- A robot's leg is a thin brass tube, and a link has to be fastened to its side. This piece sits inside the tube and gives the link's screw something to hold.
- Tube: 5 mm outside, 0.7 mm wall, open at the top.
- Screw: M2, through a 2.1 mm hole in one wall only, 49 mm below the open end. It reaches 2.9 mm past the inside of that wall.
- A curved bush sits under the screw's head, outside the tube.
- The tube must not be squeezed out of round.
- The link pulls across the screw with 46 N and may push with 120 N, 1.5 mm outside the tube.
- The piece goes in from the open end and has to be turned until it meets the screw.
- Six a year.

A screw right through the tube would flatten it. With a round plug inside, the screw pinches only one wall, between the plug and the bush outside, and the far wall carries nothing.

The plug is 3.4 mm stainless bar in a 3.6 mm bore. It slides in easily, and its curve nearly matches the wall that it is drawn against. At 10 mm long it spreads the clamping along the tube and can't tip over inside it.

An M2 thread crosses it at mid-length. The screw reaches 2.9 mm into it, about seven turns of thread, and stops short of the far side. Steel holds a thread this small through repeated removal.

Nobody can see the thread from the open end, 49 mm away. A slot 1 mm wide and 1 mm deep in the plug's end takes a long screwdriver, which turns the thread to the hole. The ends are chamfered 0.3 mm so that they don't catch.

The model, in FreeCAD:

```python
"""Leg plug. A cross dowel: the link's screw pinches one wall of the tube between it and the saddle bush, so the tube isn't squeezed across.
The slot turns its thread to the hole"""

import FreeCAD as App
import Part
from FreeCAD import Vector

LEAD_IN = 0.3
LEG_PLUG_D, LEG_PLUG_L, LEG_PLUG_SLOT = 3.4, 10, 1  # inside the tube, tapped across for that bush's screw
LEG_PLUG_BORE_D = 2

part = Part.makeCylinder(LEG_PLUG_D / 2, LEG_PLUG_L)
part = part.makeChamfer(LEAD_IN, [e for e in part.Edges if isinstance(e.Curve, Part.Circle)])
slot = Part.makeBox(
    2 * LEG_PLUG_D, LEG_PLUG_SLOT, LEG_PLUG_SLOT,
    Vector(-LEG_PLUG_D, -LEG_PLUG_SLOT / 2, LEG_PLUG_L - LEG_PLUG_SLOT),
)
bore = Part.makeCylinder(
    LEG_PLUG_BORE_D / 2, 2 * LEG_PLUG_D,
    Vector(LEG_PLUG_D, 0, LEG_PLUG_L / 2), Vector(-1, 0, 0),
)

result = part.cut(slot).cut(bore)
Part.show(result)
```
